When a circuit breaker trips, its toggle has to fall back to OFF by itself, and this spring turns it. It sits round a 4.8 mm boss, in a pocket 11.6 mm across in the toggle's 14 mm drum. The drum's face is 5.6 mm from the breaker's centre plane and the case wall 7.7 mm. At OFF, with angles counted anticlockwise from the direction of the rail, looking from the centre plane towards that wall, a 2 mm peg on the toggle stands 5.1 mm from the axis at -6°, and a fixed 2 mm peg outside the drum 9.2 mm from it at 3°. Switching ON carries the toggle's peg 86° clockwise. The torque should be about 3 N mm at OFF and stay under 10 N mm at ON; 2,000,000 a year.

The travel is a rotation about a boss, so a torsion spring fits directly. I wind it left-handed from 0.4 mm spring wire at 6 mm mean diameter; its preload draws it in to 5.8 mm, which leaves 0.3 mm all round the boss at OFF. Switching ON winds the coil up to 5.8 × 4.75/4.99 = 5.52 mm, and 0.16 mm is left.

With 4.75 turns the rate is 206000 × 0.4⁴/(64 × 5.8 × 4.75) = 3 N mm per radian, or 0.05 N mm per degree. A preload of about 55° in the free shape gives 2.9 N mm at OFF, and the 86° swing raises that to 7.4 N mm.

The three-quarter turn brings each leg to its own peg. A pitch of 0.46 mm lets the coil climb 2.2 mm, so the last leg passes over the drum's face on its way to the fixed peg. The legs are 4.2 and 9.5 mm long and reach more than 1 mm past the points where they bear.

The part in CadQuery (millimetres):

```python
"""Toggle spring, drawn as fitted at OFF, with its 55° preload; free, it has 4.6 turns at 6 mm mean diameter.

The z axis is the toggle's, and the coil winds down it towards the case wall from z = 0, which lies 4.6 mm
from the breaker's centre plane. The x axis points 30° anticlockwise from the direction of the rail.
"""

from math import cos, radians, sin
import cadquery as cq


def polar(radius, angle, centre=(0, 0)):
    return centre[0] + radius * cos(radians(angle)), centre[1] + radius * sin(radians(angle))


wire, radius, pitch, turns = 0.4, 2.9, 0.46, 4.75
before, after = 4.2, 9.5

first, last = [
    cq.Plane(
        origin=(*polar(radius, 360 * n), -pitch * n),
        xDir=(*polar(1, 360 * n), 0),
        normal=(*polar(1, 360 * n + 90), 0),
    )
    for n in (0, turns)
]

# Left-hand helix from +x, turned over so that it winds downwards
turn = cq.Wire.makeHelix(pitch, pitch * turns, radius, lefthand=True).rotate(
    cq.Vector(0, 0, 0), cq.Vector(1, 0, 0), 180
)

part = cq.Workplane(first).circle(wire / 2).sweep(turn, isFrenet=True)
for plane, length in (first, -before), (last, after):
    part = part.union(cq.Workplane(plane).circle(wire / 2).extrude(length))

result = part
```
